A technician's hand works this front lever to push a drive tray home against 150 N and pry it out again; 30 N on its end must not break it. It turns 42 degrees on an upright 2.5 mm pin, the datum, between plates 2.1 and 24.9 mm above the tray's underside, whose front edges lie 5.3 mm ahead of the pin and, from 1.2 mm right of it, round back to the left at a 9 mm radius. To the left, a 1 mm steel partition has its near face 8.5 mm away and its front edge 3.7 mm ahead of the pin; its window runs from 0.8 mm ahead to 9.5 mm behind, 10.5 to 19 mm up. A latch hook begins 81.3 mm right, its back 6 mm ahead, 6 to 21 mm up. The open stop is a rib face 2.7 mm right of the pin. A 4.8 mm torsion coil sits round the pin, 4.2 to 10.7 mm up, with one leg on the lever's back. Cooling air passes through the front, which also takes a 16.2 x 10 mm label with equal space below. V-0, 200,000 a year.

The end lies 81 mm from the pin and the partition about 9 mm, so 150 N needs about 17 N at the hand with the lever shut. A jammed drive turns 30 N into 270 N. That asks for glass-filled PBT V0, injection moulded.

Two claws, each 2.8 mm thick, enter the window and bear on its front edge. A toe in front of the partition pries the tray out. It joins both claws' forks into one 7.6 mm high piece with a 1.3 mm root radius. Its stress is estimated at 105 MPa against about 130 MPa at break, so it needs a test. The backs of the forks lie flat on the stop rib at 42 degrees.

At the other end a ramped tongue, 13 mm high, reaches 1.6 mm behind the hook. The 2 mm face has a honeycomb of 46 drafted holes for air and a 17 x 21 mm recess for label and sticker. A notched rib centres the coil. Shallow flanges let the arm flex in a short bay.

The part in CadQuery (millimetres):

```python
"""Lever. Two forks: their claws cam the tray into its bay, and the toe that they share prises it out. A ramped tongue at the tip goes behind the catch.
The pin stands at x = -47, y = 8.5; y runs rearward from the lever's face, and z upward from the tray's underside."""

from math import cos, radians, sin, tan
import cadquery as cq

WIDTH = 110
HEIGHT = 27
DEPTH = 20
DRAFT = 1
MID = HEIGHT / 2
PLATE = 2.3
LEAN = tan(radians(DRAFT))
HUB_R = 2.7
PIN_BORE = 2.7
FACE_H, BEVEL_W, BEVEL_D, SEAM = 26, 1.5, 1.1, 0.2
LEVER_X0, LEVER_X1, LEVER_D, GRILLE_T, EAR_T = -52.3, 34.1, 2.9, 2, 1.8
CELL, CELL_BEVEL, CELL_PITCH, CELL_COLUMNS, GRILLE_W = 4.8, 0.2, 5.8, 13, 61.4
RECESS_X, RECESS_W, RECESS_H, RECESS_D = -41, 17, 21, 0.4
LEVER_AT = (-47, 8.5)
OPEN = 42
HEEL_L = 9.5
TOE_X, TOE_Y, FORK_X, CLAW_X, CLAW_Y, CLAW_Z, CLAW_T = -55.6, 3.1, -53.6, -57, 7.7, (11, 15.8), 2.8
TOE_R, TOE_BACK = 1.3, 6.2  # the toe's root, and the rear of the web that joins both forks there
HEEL_Y, BRACE_X, BRACE_Y, BRACE_T = LEVER_AT[1] + 1, -31.7, 8, 1.4  # walls that box in the heel
FLANGE_MID, FLANGE_TIP = 5.8, 4.2  # shallow flanges let the arm flex in a short bay
RIB_X0 = LEVER_X1 + SEAM
HOOK_Y = 2.5
HOOK_GRIP = 1.6
TONGUE_H = 13
TONGUE_Y = 6.4
TOE_FRONT = [(LEVER_X0, BEVEL_D), (TOE_X + 1.5, BEVEL_D + 0.1, 2), (TOE_X, TOE_Y, 0.3)]
NEST_R, NEST_Z, NEST_T = 2.6, 6.8, 1.4  # a notched rib in the lever holds the coil on the pin's axis


def outline(corners):
    """A sketch through corners (u, v) or (u, v, radius)."""
    points = [c[:2] for c in corners]
    sketch = cq.Sketch().polygon([*points, points[0]])
    for u, v, radius in (c for c in corners if len(c) == 3):
        sketch = sketch.vertices(cq.selectors.NearestToPointSelector((u, v, 0))).fillet(radius).reset()
    return sketch


def prism(corners, z, height):
    """Drawn in plan, and extruded upward from z."""
    return cq.Workplane("XY", origin=(0, 0, z)).placeSketch(outline(corners)).extrude(height)


def box(x0, x1, z0, z1, y0, y1, taper=0):
    """A block from y0 back to y1, that narrows toward the rear by taper."""
    return (
        cq.Workplane("ZX", origin=((x0 + x1) / 2, y0, (z0 + z1) / 2))
        .rect(z1 - z0, x1 - x0)
        .extrude(y1 - y0, taper=taper)
    )


def fascia(x0, x1, depth, left):
    """A length of the front, bevelled at top and bottom, and at its left end by left."""
    z0, z1 = MID - FACE_H / 2, MID + FACE_H / 2
    plan = [(x0 + left, 0), (x1, 0), (x1, depth), (x0, depth), (x0, BEVEL_D)]
    return (
        cq.Workplane("YZ", origin=(x0, 0, 0))
        .polyline([(0, z0 + BEVEL_W), (BEVEL_D, z0), (depth, z0), (depth, z1), (BEVEL_D, z1), (0, z1 - BEVEL_W)])
        .close()
        .extrude(x1 - x0)
        .intersect(prism(plan, 0, HEIGHT))
    )


def ear(corners, z, thickness):
    """A flat rib, drawn in plan, that thins toward the rear."""
    root = min(c[1] for c in corners)
    return prism(corners, z, thickness).intersect(
        box(-WIDTH, WIDTH, z, z + thickness, root, root + DEPTH, DRAFT)
    )


def lever_hollow():
    return box(LEVER_X0 + EAR_T, LEVER_X1 - GRILLE_T, PLATE + EAR_T, HEIGHT - PLATE - EAR_T, GRILLE_T, LEVER_D)


def honeycomb():
    """The grille's openings: columns of four and of three drafted cells with bevelled mouths."""
    cell = (
        cq.Workplane("XY")
        .polygon(6, (CELL + 2 * CELL_BEVEL) / cos(radians(30)))
        .extrude(CELL_BEVEL, taper=45)
        .faces(">Z")
        .workplane()
        .polygon(6, CELL / cos(radians(30)))
        .extrude(GRILLE_T - CELL_BEVEL, taper=2 * DRAFT)
        .rotate((0, 0, 0), (1, 0, 0), -90)
        .val()
    )
    places = [(i * CELL_PITCH * cos(radians(30)), 0, MID + (j - (3 - i % 2) / 2) * CELL_PITCH)
              for i in range(-(CELL_COLUMNS // 2), CELL_COLUMNS // 2 + 1) for j in range(4 - i % 2)]
    cells = cq.Workplane("XY").pushPoints(places).eachpoint(lambda loc: cell.moved(loc))
    return cells.intersect(cq.Workplane("XY").box(GRILLE_W, DEPTH, 2 * HEIGHT))


x, y = LEVER_AT


def opened(along):
    """A point on the heel's back, turned about the pin from where it meets the open stop to where it is drawn, with the lever shut."""
    u, v, turn = HUB_R + (DEPTH - y - along) * LEAN, along, radians(OPEN)
    return x + u * cos(turn) - v * sin(turn), y + u * sin(turn) + v * cos(turn)


toe = [*TOE_FRONT, (FORK_X, TOE_Y, TOE_R)]
# The back of each claw lies flat on the bezel's rib when the lever is open.
heel, root = opened(HEEL_L), opened(0)
fork = [*toe, (FORK_X, CLAW_Y, 0.8), (CLAW_X, CLAW_Y, 0.2), (CLAW_X + 0.2, CLAW_Y + 2.8, 1.5),
        (*heel, 0.4), (*root, 3), (BRACE_X, BRACE_Y), (BRACE_X, BEVEL_D)]
flange = [(LEVER_X0, LEVER_D), (LEVER_X0 + LEAN * (HEEL_Y - LEVER_D), HEEL_Y), (x - 2, y + HUB_R + 1.2, HUB_R), (BRACE_X, BRACE_Y, 20),
          (0, FLANGE_MID, 200), (LEVER_X1 - 1.8, FLANGE_TIP, 1), (LEVER_X1 - 1.6, LEVER_D)]
nest = [(LEVER_X0 + 1, GRILLE_T), (x + NEST_R + 1.6, GRILLE_T), (x + NEST_R + 1.4, HEEL_Y), (x + NEST_R + 0.1, HEEL_Y),
        (x + NEST_R, y - NEST_R, NEST_R - 0.1), (x - NEST_R, y - NEST_R, NEST_R - 0.1), (x - NEST_R - 0.1, HEEL_Y), (LEVER_X0 + 1, HEEL_Y)]
tip_x, tip_y = RIB_X0 + HOOK_GRIP, HOOK_Y + 0.1
tongue = [(LEVER_X1 - GRILLE_T, tip_y), (tip_x, tip_y), (tip_x, tip_y + 0.6), (LEVER_X1 - 0.2, TONGUE_Y), (LEVER_X1 - GRILLE_T + 0.1, TONGUE_Y)]

recess = box(
    RECESS_X - RECESS_W / 2, RECESS_X + RECESS_W / 2, MID - RECESS_H / 2, MID + RECESS_H / 2, 0, RECESS_D
).edges("|Y").fillet(0.4)
lever = fascia(LEVER_X0, LEVER_X1, LEVER_D, left=BEVEL_D).cut(lever_hollow()).cut(honeycomb()).cut(recess)

for z in (PLATE, HEIGHT - PLATE - EAR_T):
    lever = lever.union(ear(flange, z, EAR_T))
for z in CLAW_Z:
    lever = lever.union(ear(fork, z, CLAW_T))

web = [*toe, (FORK_X, TOE_BACK), (LEVER_X0 + EAR_T / 2, TOE_BACK)]
inner = PLATE + EAR_T / 2, HEIGHT - PLATE - EAR_T / 2
lever = (
    lever.union(prism(web, CLAW_Z[0] + CLAW_T / 2, CLAW_Z[1] - CLAW_Z[0]))
    .union(ear(nest, NEST_Z, NEST_T))
    .union(box(LEVER_X0, LEVER_X0 + EAR_T, *inner, LEVER_D, HEEL_Y, DRAFT))
    .union(box(BRACE_X - BRACE_T / 2, BRACE_X + BRACE_T / 2, *inner, GRILLE_T, BRACE_Y, DRAFT))
    .union(prism(tongue, MID - TONGUE_H / 2, TONGUE_H))
    .cut(cq.Workplane("XY", origin=(x, y, 0)).circle(PIN_BORE / 2).extrude(HEIGHT))
)

result = lever
```
